A greased gear set in a small gripper needs its input shaft, which turns at up to 1530 rpm and may see an estimated 120 mN m when the jaws strike a part. Measured up from its lower end, it runs in a 1.5 mm bush from 0 to 1.85, drives three wheels of 30 teeth (module 0.3, profile shift −0.3) at 2:1 from 2.1 to 4.6, their centres 6.75 mm away, and passes a 5.8 mm hole from 4.7 to 6.2. A driven wheel with a 3.5 mm bore, 2 wide, is pressed on from above and sits at 7, and a bearing of 3 mm bore lies from 12 to 15; we build 400 a year.

The centres of 6.75 mm and the 2:1 ratio call for 15 teeth. A profile shift of +0.3 avoids undercut and balances the wheels' −0.3, so the centre distance stays standard. The tips come to 5.28 mm, which passes the 5.8 hole with 0.26 to spare all round.

The teeth are cut straight on the shaft, from 2 to 7, where their upper end is the shoulder for the pressed wheel. Their root, 3.93 mm, is larger than the 3.52 wheel seat above, so the hob runs out freely. That seat is 0.02 over the wheel's bore and continues to 12, where the bearing starts. It is too low for a shoulder: its chamfer ends the face at 3.32, and the bearing's own corner, 0.1 or more, leaves at most 0.06 a side to press against. So the bearing goes on under a flat 4 mm punch until its inner ring is level with the shaft's end at 15; straight teeth give no thrust to shift it. The pilot is 1.47, to run in its bush.

Shared by three wheels, the blow is 120 / (3 × 2.25) = 18 N a tooth. I turn and hob case-hardening steel, harden it, and grind the seats.

The part in build123d (millimetres):

```python
"""Sun shaft."""

import math
from build123d import *

PRESS = 0.02  # a pressed shaft is this much over its bore
RUN = 0.03  # a running shaft is this much under its bore
LEAD = 0.3  # lead-in chamfers
FINE_LEAD = 0.15  # the same on journals and gear bores
TOP = 125.5  # the mounting face, over the fingertips
SMALL_BORE = 3
SMALL_W = 3
DECK_Z = TOP - 42
MODULE = 0.3
PRESSURE_ANGLE = 20
BACKLASH = 0.02
SUN_GEAR = (15, 0.3)
FIRST_BORE = 3.5
SUN_WHEEL_Z = TOP - 47
CARRIER_FLOOR = TOP - 55.2
PLANET_W = 2.5
END_PLAY = 0.05
FLOAT = 0.15  # end play of the shaft, for the tolerances of the parts around it
FLANGE_T = 0.5
PILOT_D = 1.5
PILOT_L = 2
OUTPUT_Z = CARRIER_FLOOR + END_PLAY
SHAFT_TOP = OUTPUT_Z + PLANET_W + FLANGE_T
SUN_Z = SHAFT_TOP + FLOAT


def polar(radius, angle, about=(0, 0)):
    return about[0] + radius * math.cos(math.radians(angle)), about[1] + radius * math.sin(math.radians(angle))


def tip_r(gear):
    return MODULE * (gear[0] / 2 + 1 + gear[1])


def half_section(*points):
    """The half section of a round piece, as (radius, z) corners."""
    with BuildSketch(Plane.XZ) as section:
        Polygon(*points, align=None)
    return section.sketch


def shaft_section(*steps):
    """The half section of a shaft from (diameter, z from, z to, lead-in below, lead-in above) steps."""
    points = [(0, steps[0][1])]
    for d, low, high, below, above in steps:
        points += [(d / 2 - below, low), (d / 2, low + below)] if below else [(d / 2, low)]
        points += [(d / 2, high - above), (d / 2 - above, high)] if above else [(d / 2, high)]
    return half_section(*dict.fromkeys(points), (0, steps[-1][2]))


def tooth_gaps(gear, z=0, blank=None):
    """The gaps between involute teeth on the plane at z, in a blank of full or given diameter; a tooth points along +x."""
    teeth, shift = gear
    pitch_r, angle = MODULE * teeth / 2, math.radians(PRESSURE_ANGLE)
    base_r, root_r, out_r = pitch_r * math.cos(angle), tip_r(gear) - 2.25 * MODULE, (blank / 2 if blank else tip_r(gear)) + 0.02
    thickness = MODULE * (math.pi / 2 + 2 * shift * math.tan(angle)) - BACKLASH

    def flank(r, side):
        roll = math.acos(min(base_r / r, 1))
        tooth = thickness / (2 * pitch_r) + math.tan(angle) - angle - math.tan(roll) + roll
        return polar(r, 180 / teeth + side * (180 / teeth - math.degrees(tooth)))

    foot_r = max(base_r, root_r)
    with BuildSketch() as gap:
        with BuildLine():
            for side in (1, -1):
                ThreePointArc(*[flank(r, side) for r in (foot_r, (foot_r + out_r) / 2, out_r)])
                if foot_r > root_r:
                    Line(flank(root_r, side), flank(foot_r, side))
            Line(flank(root_r, 1), flank(root_r, -1))
            Polyline(flank(out_r, 1), polar(out_r + MODULE, 180 / teeth), flank(out_r, -1))
        make_face()
    with BuildSketch(Plane.XY.offset(z)) as gaps:
        with PolarLocations(0, teeth):
            add(gap.sketch)
    return gaps.sketch


def from_foot(*steps):
    """A shaft's steps, given by their levels, with z = 0 at the lower end."""
    return [(d, low - steps[0][1], high - steps[0][1], *leads) for d, low, high, *leads in steps]


SUN_FOOT = SUN_Z - PILOT_L
SUN_STEPS = from_foot((PILOT_D - RUN, SUN_FOOT, SUN_Z, FINE_LEAD, 0), (2 * tip_r(SUN_GEAR), SUN_Z, SUN_WHEEL_Z, LEAD, 0),
                      (FIRST_BORE + PRESS, SUN_WHEEL_Z, DECK_Z, 0, 0.1), (SMALL_BORE, DECK_Z, DECK_Z + SMALL_W, 0, FINE_LEAD))
steps = SUN_STEPS
gear = SUN_GEAR
step = 1

d, low, high, *_ = steps[step]
with BuildPart() as shaft:
    revolve(shaft_section(*steps), Axis.Z)
    extrude(tooth_gaps(gear, low, d), high - low, mode=Mode.SUBTRACT)

result = shaft.part
```
